The base carries a robot arm on its pedestal and lets in the supply cable. Heights are from the floor, angles from x.

- Floor: four M8 bolts with 16 mm washers on a 141 mm circle, at 45° and every 90°; two 8 mm dowels on that circle at 0° and 180°. Free area 180 mm across.
- Top, at 81.5 mm: a joint 124 mm across, with a 99.9 mm spigot 2 mm high, and on a 110 mm circle fourteen M4 screws reaching 10 mm in, the first at 12.9°, and a 3 mm dowel at 0° standing 10 mm out.
- Side, at 90° and 46 mm up: a socket with M16 × 1.5 thread, tightened with a wrench 26 mm across.
- Underneath: a 128 × 1.5 mm cover with eight M3 screws on a 121 mm circle and a 112 × 1.5 mm O-ring.
- An M4 earth screw inside.
- Drive peaks of 217 N m, tilting and twisting. IP54.
- 1,500 a year.

The bolts lie just outside the 124 mm joint, so the problem is to seat them without cutting into the neck. I keep the neck at 124 mm and spread the foot to 155 mm. Four recesses with floors 18 mm up have their backs 62.3 mm from the axis. The washers reach in to 62.5 mm and overhang the rim by 1 mm.

Tilting along a diagonal loads one bolt most, 141 mm from its opposite: 217 / 0.141 = 1.5 kN, which is light for M8.

The shape is a hollow bell, so at this volume it is cast in A356 in a gravity die, then turned all over and milled. The neck wall is 8 mm. Under the top face I leave a rim 17 mm thick, because the drilled M4 holes go 13.8 mm deep and must not open into the cable room. A flat 28 mm across gives the socket its seal face and the wrench its room. The cover sits in a recess, clear of the pedestal.

The model, in FreeCAD:

```python
"""Base."""

import FreeCAD as App
import Part
from FreeCAD import Vector
from math import acos, copysign, cos, radians, sin, sqrt, tan

SHOULDER_HEIGHT = 162.5
PITCH = {2: 0.4, 2.5: 0.45, 3: 0.5, 4: 0.7, 5: 0.8, 6: 1}  # ISO 261
CLEAR = {2: 2.4, 2.5: 2.9, 3: 3.4, 4: 4.5, 5: 5.5, 6: 6.6, 8: 9}  # ISO 273
DRILL_POINT = 118
LEAD_IN = 0.4
DOWEL_D = 3
GUIDE_OUT = 10
PORT_DEPTH = 3.2


class Size:
    """One size of joint module. z = 0 is the face of its output flange, the lid is on top, the side port looks along +x."""

    def __init__(self, d, centre, flange_t, bolt, bolts, bolt_l, bolt_pcd, spigot):
        # outside
        self.d = d
        self.r = d / 2
        self.centre = centre  # height of the port's axis
        self.flange_t = flange_t
        # coupling
        self.bolt = bolt
        self.bolts = bolts
        self.bolt_l = bolt_l
        self.bolt_pcd = bolt_pcd
        self.spigot = spigot


SHOULDER = Size(d=124, centre=81, flange_t=6, bolt=4, bolts=14, bolt_l=16, bolt_pcd=110, spigot=100)
BASE_D, BASE_H = 155, SHOULDER_HEIGHT - SHOULDER.centre
FOOT_H, NECK_Z, FOOT_R, NECK_R = 21, 58, 45, 55
BASE_BORE, BASE_THROAT, BASE_RIM_H = 108, 85, 17
EARTH_AT = (47, 0)
EARTH_SCREW = (4, 10)
FLOOR_PCD, RECESS_Z, RECESS_R, RECESS_FLARE = 141, 18, 10, 25  # each recess takes an M8 bolt on its ISO 7089 washer
FLOOR_DOWEL_D, FLOOR_DOWEL_DEPTH = 8, 10
COVER_D = 128
COVER_Z = 3.5
COVER_SCREWS = (3, 8, 121, 6)
COVER_SEAL, COVER_GROOVE = (112, 1.5), (2, 1.15)  # O-ring: bore, cord; its groove: width, depth
INLET_Z = 46
INLET_THREAD = 16
INLET_FACE_D = 28


def polar(r, angle):
    return r * cos(radians(angle)), r * sin(radians(angle))


def circle_of(count, pcd, start=0.5):
    """A hole circle whose first hole lies that part of a pitch from the x axis."""
    return [polar(pcd / 2, 360 * (k + start) / count) for k in range(count)]


def screw_circle(screws):
    return circle_of(*screws[1:3], *screws[4:])


def coupling_circle(j):
    return circle_of(j.bolts, j.bolt_pcd)


def dowel_point(j):
    return j.bolt_pcd / 2, 0


def outline(corners):
    """Corners (r, z), (r, z, chamfer) or (r, z, -radius) as a path of (r, z, radius of the arc that ends there; positive turns left)."""
    path = []
    for before, (r, z, *edge), after in zip(corners[-1:] + corners[:-1], corners, corners[1:] + corners[:1]):
        if not edge:
            path.append((r, z, 0))
            continue
        a, b = (Vector(p[0] - r, p[1] - z, 0).normalize() for p in (before, after))
        back = edge[0] if edge[0] > 0 else -edge[0] / tan(acos(a.dot(b)) / 2)
        arc = 0 if edge[0] > 0 else edge[0] * (1 if a.cross(b).z > 0 else -1)
        path += [(r + a.x * back, z + a.y * back, 0), (r + b.x * back, z + b.y * back, arc)]
    return path


def round_piece(corners):
    """A round piece, its half section revolved about z."""
    path = outline(corners)
    edges = []
    for (r0, z0, _), (r1, z1, arc) in zip(path, path[1:] + path[:1]):
        a, b = Vector(r0, 0, z0), Vector(r1, 0, z1)
        if arc:
            chord = b - a
            rise = abs(arc) - sqrt(arc ** 2 - (chord.Length / 2) ** 2)
            outward = Vector(chord.z, 0, -chord.x).normalize()
            middle = (a + b) * 0.5 + outward * copysign(rise, arc)
            edges.append(Part.Arc(a, middle, b).toShape())
        else:
            edges.append(Part.LineSegment(a, b).toShape())
    return Part.Face(Part.Wire(edges)).revolve(Vector(0, 0, 0), Vector(0, 0, 1), 360)


def ring_profile(bore, outside, z0, z1):
    return [(bore / 2, z0), (outside / 2, z0), (outside / 2, z1), (bore / 2, z1)]


def point_length(d):
    return d / 2 / tan(radians(DRILL_POINT / 2))


def blind_hole(d, depth):
    """A drilled hole from z = 0 down, with the drill's point."""
    return round_piece([(0, 0), (d / 2, 0), (d / 2, -depth), (0, -depth - point_length(d))])


def tapped_hole(d, depth, pitch=None):
    """A thread from z = 0 down, drilled two pitches deeper."""
    pitch = pitch or PITCH[d]
    core, drilled = d - pitch, depth + 2 * pitch
    return round_piece([(0, 0), (d / 2, 0), (d / 2, -depth), (core / 2, -depth), (core / 2, -drilled), (0, -drilled - point_length(core))])


def flipped(shape):
    return shape.rotated(Vector(0, 0, 0), Vector(1, 0, 0), 180)


def coupling_depth(j):
    return j.bolt_l - j.flange_t + 2 * PITCH[j.bolt]


def coupling_holes(j, dowel=GUIDE_OUT):
    """Threads and dowel hole of a face that takes a flange or a tube of this size, from z = 0 down.
    The faces are closed with flange sealant."""
    thread = tapped_hole(j.bolt, coupling_depth(j))
    holes = [thread.translated(Vector(x, y, 0)) for x, y in coupling_circle(j)]
    holes.append(blind_hole(DOWEL_D + 0.1, dowel + 1).translated(Vector(*dowel_point(j), 0)))
    return holes


def base_profile():
    foot, neck, bore, throat = BASE_D / 2, SHOULDER.r, BASE_BORE / 2, BASE_THROAT / 2
    rim = BASE_H - BASE_RIM_H
    return [(throat, rim), (bore, rim, -2), (bore, COVER_Z, LEAD_IN), (COVER_D / 2 + 0.5, COVER_Z), (COVER_D / 2 + 0.5, 0, LEAD_IN), (foot, 0, 0.6),
            (foot, FOOT_H, -FOOT_R), (neck, NECK_Z, -NECK_R), (neck, BASE_H, 0.2), (SHOULDER.spigot / 2, BASE_H, LEAD_IN),
            (SHOULDER.spigot / 2, BASE_H - PORT_DEPTH), (throat, BASE_H - PORT_DEPTH)]


INLET = Vector(0, SHOULDER.r - 0.5, INLET_Z)  # the socket's seat
RECESS_BACK = SHOULDER.r + 0.3
EARTH = Vector(*polar(*EARTH_AT), BASE_H - BASE_RIM_H)  # the earth screw's seat


def recess_face():
    """A bolt recess about the centre of its round back; its sides flare outward."""
    apex, mouth = -RECESS_R / sin(radians(RECESS_FLARE)), RECESS_R
    half = (mouth - apex) * tan(radians(RECESS_FLARE))
    x, y = -RECESS_R * sin(radians(RECESS_FLARE)), RECESS_R * cos(radians(RECESS_FLARE))
    back = Part.Arc(Vector(x, y, 0), Vector(-RECESS_R, 0, 0), Vector(x, -y, 0)).toShape()
    sides = Part.makePolygon([Vector(x, -y, 0), Vector(mouth, -half, 0), Vector(mouth, half, 0), Vector(x, y, 0)])
    return Part.Face(Part.Wire([back] + sides.Edges))


def make_base():
    base = round_piece(base_profile())

    recess = recess_face().extrude(Vector(0, 0, BASE_H)).translated(Vector(RECESS_BACK + RECESS_R, 0, RECESS_Z))
    base = base.cut([recess.rotated(Vector(0, 0, 0), Vector(0, 0, 1), angle) for angle in (45, 135, 225, 315)])

    holes = [Part.makeCylinder(CLEAR[8] / 2, BASE_H, Vector(x, y, 0)) for x, y in circle_of(4, FLOOR_PCD)]
    holes.append(Part.makeCylinder(EARTH_SCREW[0] / 2, BASE_RIM_H, EARTH))
    holes += [hole.translated(Vector(0, 0, BASE_H)) for hole in coupling_holes(SHOULDER)]

    floor_dowel = flipped(blind_hole(FLOOR_DOWEL_D, FLOOR_DOWEL_DEPTH))
    holes += [floor_dowel.translated(Vector(x, y, 0)) for x, y in circle_of(2, FLOOR_PCD, 0)]

    cover_thread = flipped(tapped_hole(COVER_SCREWS[0], COVER_SCREWS[3]))
    holes += [cover_thread.translated(Vector(x, y, COVER_Z)) for x, y in screw_circle(COVER_SCREWS)]
    base = base.cut(holes)

    middle, (width, depth) = sum(COVER_SEAL), COVER_GROOVE
    base = base.cut(round_piece(ring_profile(middle - width, middle + width, COVER_Z, COVER_Z + depth)))

    base = base.cut(Part.makeCylinder(INLET_FACE_D / 2, 20, INLET, Vector(0, 1, 0)))
    base = base.cut(Part.makeCylinder(INLET_THREAD / 2, 12, INLET, Vector(0, -1, 0)))
    return base


result = make_base()
Part.show(result)
```
